- Carries a 1.5 kg braking resistor on a metal panel; 4,000 a year.
- Datum: panel z = 0, centre line x = 0, upper end y = 0, y running down.
- Panel: four part-driven M4 screws, x ±36, y 10 and 276.
- Element: foot 30 wide at z 15, y 17.5 to 184.5, about 200 °C. M4 screw (5, 176), 4 mm rivet (-5, 26).
- Plastic terminals on a rail across y 223; 4 mm rivets at x 14.5 and -10.5.
- M4 switch stud (-20, 188.5), M4 earth screw (-19.5, 254), hexagonal cover nut 6 across flats (-15, 278), shield plate opening 20 x 6 (3.3, 278).
- Cable ties along y 263.
- Cover: upper wall's inner face at y -4, 3 mm slits at x ±27.5 bearing at z 16. Its tongue, 52 wide, z 12.5 to 13.5, reaches y 3. It is lowered, then slid 3.5 down.

The screws and the element's seat call for feet on the panel and a raised deck, so I fold a hat section from 1 mm galvanised sheet, punched first. The deck is 55 wide: its walls stand 53 apart inside and take the 52 mm tongue.

The walls run on as noses through the cover's slits, with shoulders at y -4 that stop its slide. Two ears, folded up and back, steer the tongue clear of the deck's end as the cover comes down.

The lower slots are open at the end and slip under their screw heads first. Keyholes of 10 mm at y 18 then pass the upper heads, and the base drops 8 mm.

The element is hot and the terminals are plastic, so 3 mm slots cross the deck in staggered rows, three above the element and four below. Each row leaves 14 mm or less of the width to conduct. Two of the lower rows go on down the walls. Five 3 mm holes take the cable ties.

CAD program (FreeCAD, mm):

```python
"""Base."""

import math

import FreeCAD as App
import Part
from FreeCAD import Vector

T, BEND_R = 1, 1
CORNER = BEND_R + T
BASE_L, BASE_W, FOOT_CHAMFER = 287, 91, 5
DECK_W, DECK_Z = 55, 15
FIX_PITCH, FIX_Y, FIX_SPAN, FIX_SLOT = 72, 10, 266, 5  # four M4 screws in the panel
KEYHOLE_D, KEYHOLE_Y = 10, 18
BREAK_W, BREAK_PITCH = 3, 5.6  # rows of slots that keep the heat from the ends
BREAK_FIELDS = ((5.6, 3), (188.5, 4))  # first row, number of rows
BREAK_ROWS = (((-11.75, 20.5), (11.75, 20.5)), ((-17.25, 13.5), (0, 15), (17.25, 13.5)))  # x, length
BREAKS = [(x, y + row * BREAK_PITCH, length) for y, rows in BREAK_FIELDS
          for row in range(rows) for x, length in BREAK_ROWS[row % 2]]
WALL_BREAK_X, WALL_BREAK_Z = 31, 11  # two rows go on down the walls into the feet
WALL_BREAK_Y = [BREAK_FIELDS[1][0] + row * BREAK_PITCH for row in (1, 3)]
LIP_W, NOTCH_Y = 31, 2.5  # the deck's end lies over the cover's tongue
EAR_X, EAR_W, EAR_Y, EAR_L, EAR_ANGLE = 19, 4, CORNER - 0.2, 5.5, 130
NOSE_L, NOSE_Z, SHOULDER_Y, SHOULDER_Z = 9, 16, -4, 18
NOSE = ((0, 12.5), (-1.5, 12.5), (-1.5, SHOULDER_Z), (SHOULDER_Y, SHOULDER_Z), (SHOULDER_Y, NOSE_Z),
        (0.5 - NOSE_L, NOSE_Z), (-NOSE_L, NOSE_Z - 0.5), (-NOSE_L, 13), (0, 4))  # y, z
SHIELD_AT, SHIELD_SLOT = (3.3, 278), (20, 6)  # takes the installer's shield plate
TIE_Y, TIE_PITCH, TIE_COUNT, TIE_D = 263, 10, 5, 3  # for cable ties
COVER_NUT_AT = (-15, 278)
COVER_NUT_AF = 6
EARTH_AT, CLINCH_HOLE = (-19.5, 254), 5.4  # M4 clinch nut under the deck
SWITCH_AT = (-20, BREAK_FIELDS[1][0])
M4_HOLE, RIVET_HOLE = 4.5, 4.1
CASE_Y = 101
CASE_FIX = (5, 75)  # x, y from the element's middle to its screw; the rivet lies opposite
CASE_SCREW_AT, CASE_RIVET_AT = [(s * CASE_FIX[0], CASE_Y + s * CASE_FIX[1]) for s in (1, -1)]
RAIL_Y = 223
RAIL_RIVET_X = (14.5, -10.5)


def mirrored(half):
    """A whole outline from its right half."""
    return [*half, *[(-x, y) for x, y in reversed(half)]]


def prism(points, direction):
    """A closed polygon, extruded."""
    return Part.Face(Part.makePolygon([*points, points[0]])).extrude(direction)


def edges_at(shape, *places):
    """The edges whose centres lie at these x, z, on both sides."""
    return [e for e in shape.Edges
            if any(abs(abs(e.CenterOfMass.x) - x) < 0.01 and abs(e.CenterOfMass.z - z) < 0.01
                   for x, z in places)]


def block(x, y, length, width, z=DECK_Z - T, height=T):
    """A box centred on x, y."""
    return Part.makeBox(length, width, height, Vector(x - length / 2, y - width / 2, z))


def drill(x, y, diameter, z=DECK_Z - T):
    """A round hole through the sheet."""
    return Part.makeCylinder(diameter / 2, T, Vector(x, y, z))


def foot_slot(x, y, end):
    """A slot in a foot, round at y and open at its end."""
    r = FIX_SLOT / 2
    left, right = Vector(x - r, y, 0), Vector(x + r, y, 0)
    arc = Part.Arc(left, Vector(x, y - r, 0), right).toShape()
    sides = Part.makePolygon([right, Vector(x + r, end, 0), Vector(x - r, end, 0), left])
    return Part.Face(Part.Wire([arc, *sides.Edges])).extrude(Vector(0, 0, T))


wall = (DECK_W - T) / 2
inside, outside = wall - T / 2, wall + T / 2
notch = (DECK_W - LIP_W) / 2 - CORNER

# bent sheet
under = mirrored([(BASE_W / 2, 0), (inside, 0), (inside, DECK_Z - T)])
over = mirrored([(BASE_W / 2, T), (outside, T), (outside, DECK_Z)])
base = prism([Vector(x, 0, z) for x, z in under + over[::-1]], Vector(0, BASE_L, 0))
base = base.makeFillet(BEND_R, edges_at(base, (outside, T), (inside, DECK_Z - T)))
base = base.makeFillet(CORNER, edges_at(base, (inside, 0), (outside, DECK_Z)))
base = base.makeChamfer(FOOT_CHAMFER, edges_at(base, (BASE_W / 2, T / 2)))

# feet: keyholes and open slots
cuts = []
for x in (-FIX_PITCH / 2, FIX_PITCH / 2):
    cuts.append(drill(x, KEYHOLE_Y, KEYHOLE_D, 0))
    cuts.append(foot_slot(x, FIX_Y, KEYHOLE_Y))
    cuts.append(foot_slot(x, FIX_Y + FIX_SPAN, BASE_L))
base = base.cut(cuts)

# deck
cuts = [block(x, y, length, BREAK_W) for x, y, length in BREAKS]
cuts += [block(s * (LIP_W + notch) / 2, 0, notch, 2 * NOTCH_Y) for s in (-1, 1)]
cuts += [drill(x, y, RIVET_HOLE) for x, y in (CASE_RIVET_AT, *[(x, RAIL_Y) for x in RAIL_RIVET_X])]
cuts += [drill(x, y, M4_HOLE) for x, y in (CASE_SCREW_AT, SWITCH_AT)]
cuts.append(drill(*EARTH_AT, CLINCH_HOLE))
cuts += [drill((i - (TIE_COUNT - 1) / 2) * TIE_PITCH, TIE_Y, TIE_D) for i in range(TIE_COUNT)]
cuts.append(block(*SHIELD_AT, *SHIELD_SLOT))
nut_r = COVER_NUT_AF / 2 / math.cos(math.pi / 6)
cuts.append(prism([Vector(COVER_NUT_AT[0] + nut_r * math.cos(i * math.pi / 3),
                          COVER_NUT_AT[1] + nut_r * math.sin(i * math.pi / 3), DECK_Z - T)
                   for i in range(6)], Vector(0, 0, T)))
base = base.cut(cuts)

base = base.cut([block(0, y, 2 * WALL_BREAK_X, BREAK_W, 0, WALL_BREAK_Z) for y in WALL_BREAK_Y])

# noses on the walls, ears on the deck
added = []
for side in (-1, 1):
    added.append(prism([Vector(side * wall - T / 2, y, z) for y, z in NOSE], Vector(T, 0, 0)))

    x1, x2 = side * EAR_X - EAR_W / 2, side * EAR_X + EAR_W / 2
    corners = [Vector(x1, EAR_Y, DECK_Z - T), Vector(x2, EAR_Y, DECK_Z - T),
               Vector(x2, EAR_Y, DECK_Z), Vector(x1, EAR_Y, DECK_Z)]
    section = Part.Face(Part.makePolygon([*corners, corners[0]]))
    pivot, axis = Vector(0, EAR_Y, DECK_Z + BEND_R), Vector(-1, 0, 0)
    direction = App.Rotation(axis, EAR_ANGLE).multVec(Vector(0, -1, 0))
    added.append(section.extrude(Vector(0, NOTCH_Y - EAR_Y, 0)))
    added.append(section.revolve(pivot, axis, EAR_ANGLE))
    added.append(section.rotated(pivot, axis, EAR_ANGLE).extrude(direction * EAR_L))

result = base.multiFuse(added).removeSplitter()
Part.show(result)
```
